Two of these tie the front and back bars of a small generator's frame together, so 400 are needed a year. The frame lies close to a strong horseshoe magnet, whose bend butts on the side of one of them.

Measured from the front bar's inner face and from the plane of the arbors:
- The back bar's inner face is at 89.5 mm, parallel within what the arbors' 0.2 mm end float allows.
- At each end an M4 x 16 countersunk screw comes through an 8 mm bar, on the arbors' plane.
- The underside rests on a wooden block 6 mm below that plane; the block is 12 wide.
- A tray lies 6 mm above the plane. Its M3 x 16 screw passes 7 mm of tray and enters at 50.5 from the front bar, 3 mm off the piece's centre line.
- Both positions take the same piece, turned round.
- Dry indoor use; the worst push on the crank is 50 N.

Block and tray fix the height at 12 mm. I make the width 12 as well, so that stock square bar serves and its sides need no milling. Free-cutting brass C360 taps cleanly and leaves the nearby magnet's field alone.

The length matters most, since it sets the arbors' end float and keeps the two bars parallel. The bar is therefore sawn, then faced to 89.5 and tapped in the lathe. Each M4 screw enters 8 mm; full thread goes to 9.5, with the drill a little deeper, so the screw clamps before it bottoms.

The tray's M3 hole goes right through, which is easier to tap than a blind one and gives its screw 9 mm of thread. Being 3 mm off centre, it leaves 1.5 mm of brass at the near side, enough for a screw that only holds a tray down. With a square section and a through hole, one piece fits both places.

The part in OpenSCAD (millimetres):

```openscad
// Cross bar, drawn on end: z = 0 is the front bar's inner face, and x = 0 the plane of the arbors.

$fn = 96;

CASE_W = 130;
WALL = 12;
INNER_Y = CASE_W / 2 - WALL;
PITCH = [[2.5, 0.45], [3, 0.5], [4, 0.7], [5, 0.8], [6, 1]];
SHIM_T = 0.5;  // room between the front bar and the case's front wall, filled by a shim ring that is stuck on the front bar
BAR_T = 8;
CROSS_W = 12;
// inner faces of the back and the front bar
FRAME_Y = INNER_Y - BAR_T;
FRONT_Y = SHIM_T + BAR_T - INNER_Y;
CROSS_TAP = 9.5;
SPAN = FRAME_Y - FRONT_Y;
TRAY_Y = 6;
TRAY_INSET = 3;
eps = 0.01;

// A blind thread, down from z = 0.
module tapped(d, deep) {
    pitch = lookup(d, PITCH);
    translate([0, 0, -deep])
        cylinder(d = d, h = deep + eps);
    translate([0, 0, -deep - 3 * pitch])
        cylinder(d = d - pitch, h = deep + 3 * pitch);
}

module cross_hole(d, y, z) {
    translate([0, y, z])
        rotate([0, 90, 0])
            cylinder(d = d, h = 2 * CROSS_W, center = true);
}

module bar() {
    difference() {
        translate([-CROSS_W / 2, -CROSS_W / 2, 0])
            cube([CROSS_W, CROSS_W, SPAN]);
        translate([0, 0, SPAN])
            tapped(4, CROSS_TAP);
        rotate([180, 0, 0])
            tapped(4, CROSS_TAP);
        cross_hole(3, TRAY_INSET, TRAY_Y - FRONT_Y);  // M3, for the tray
    }
}

bar();
```
